- The open end of a flat vacuum case: a removable bonnet is screwed and sealed to it.
- Datum: the centre of the joint face; u runs along the long side, v along the short.
- Bonnet: flat, 86 × 48 mm. M6 screws at u ±38.3, v ±7.5, and at u 0 and ±28.3, v ±19.5. They reach 11.2 mm past the joint, two of them only 6.6 mm.
- Two 4 mm dowels at u ±37.5, all on one side at v = −18, stand 6 mm into this piece and stay in it.
- Seal: an FKM ring, cord 2.5 mm, mean length 171 mm.
- Case end: 59.5 × 24.5 mm outside, corners 2.5 mm, 57.2 × 20 mm inside. It ends 8.3 mm behind the joint and is welded from within.
- A mechanism 56.9 mm wide is withdrawn through the opening.
- Joint tested with helium from outside; baked at 150 °C; 400 a year.

I mill this from 304 plate, which welds to a stainless case and leaves the sealing face in one piece. At 11.3 mm thick it gives the M6 screws full use of their 11.2 mm reach.

The mouth is 58.2 × 22 mm, slightly larger than the case's inside, so the mechanism can't catch on it. Behind it a 3 mm deep socket of 59.6 × 24.6 mm locates the case for welding.

The seal's groove follows a 64 × 27.5 mm line with 6 mm corners. That is 173 mm round, so the ring is stretched by about 1%. A depth of 1.9 mm squeezes the cord by 24% when the faces meet. The groove leaves 1.1 mm of metal to the mouth and to the side screws' threads at the tightest places.

Two shallow slots, one at each end, let helium in to the groove. The dowel holes are 3.98 mm, a press fit.

The part in CadQuery (millimetres):

```python
"""Body flange."""

import cadquery as cq

SIDE = 0.1
CASE_W = 60
CASE_T = 25
CASE_R = 2.5
CASE_SOCKET, CASE_SKIM = 3, 0.25                          # the tube's end is milled to fit the body flange
BONNET_W, BONNET_T, BONNET_R, PLATE = 86, 48, 3.2, 11.3
NOTCH_W, NOTCH_DEEP = 3, 0.6
MOUTH_W, MOUTH_T = 58.2, 22
SEAL_W, SEAL_T, SEAL_R = 64, 27.5, 6                      # middle line of the O-ring
SEAL_GROOVE = 3.3
SEAL_DEEP = 1.9
BOLT = 6
SIDE_BOLT, SIDE_PITCH, END_BOLT, END_PITCH = 19.5, 28.3, 38.3, 15
BOLTS = [(u, v) for u in (END_BOLT, -END_BOLT) for v in (END_PITCH / 2, -END_PITCH / 2)]
BOLTS += [(k * SIDE_PITCH, v) for v in (SIDE_BOLT, -SIDE_BOLT) for k in (-1, 0, 1)]
DOWELS = [(-37.5, 18), (37.5, 18)]                        # as seen on the bonnet, v reversed here; both on one side, so the bonnet fits one way only
DOWEL_DEEP = 6.5
DOWEL_TIGHT = 3.98
CORNER = 3
SOCKET = (CASE_W - 2 * CASE_SKIM + SIDE, CASE_T - 2 * CASE_SKIM + SIDE, CASE_R + SIDE)


def rounded_block(width, depth, radius, height):
    """A block with rounded upright edges, standing on z = 0."""
    return (
        cq.Workplane("XY")
        .box(width, depth, height, centered=(True, True, False))
        .edges("|Z")
        .fillet(radius)
    )


def bonnet_blank(thickness, hole):
    return (
        rounded_block(BONNET_W, BONNET_T, BONNET_R, thickness)
        .faces(">Z")
        .workplane(origin=(0, 0, 0))
        .pushPoints(BOLTS)
        .hole(hole)
    )


mouth = rounded_block(MOUTH_W, MOUTH_T, CORNER, PLATE)
socket = rounded_block(*SOCKET, CASE_SOCKET).translate((0, 0, PLATE - CASE_SOCKET))

# O-ring groove
groove = rounded_block(
    SEAL_W + SEAL_GROOVE, SEAL_T + SEAL_GROOVE, SEAL_R + SEAL_GROOVE / 2, SEAL_DEEP
).cut(
    rounded_block(SEAL_W - SEAL_GROOVE, SEAL_T - SEAL_GROOVE, SEAL_R - SEAL_GROOVE / 2, SEAL_DEEP)
)

# leak-test grooves
notches = (
    cq.Workplane("XY")
    .rarray((BONNET_W + SEAL_W) / 2, 1, 2, 1)
    .rect((BONNET_W - SEAL_W) / 2, NOTCH_W)
    .extrude(NOTCH_DEEP)
)

dowels = (
    cq.Workplane("XY")
    .pushPoints([(u, -v) for u, v in DOWELS])
    .circle(DOWEL_TIGHT / 2)
    .extrude(DOWEL_DEEP)
)

result = (
    bonnet_blank(PLATE, BOLT)
    .cut(mouth)
    .cut(socket)
    .cut(groove)
    .cut(notches)
    .cut(dowels)
)
```
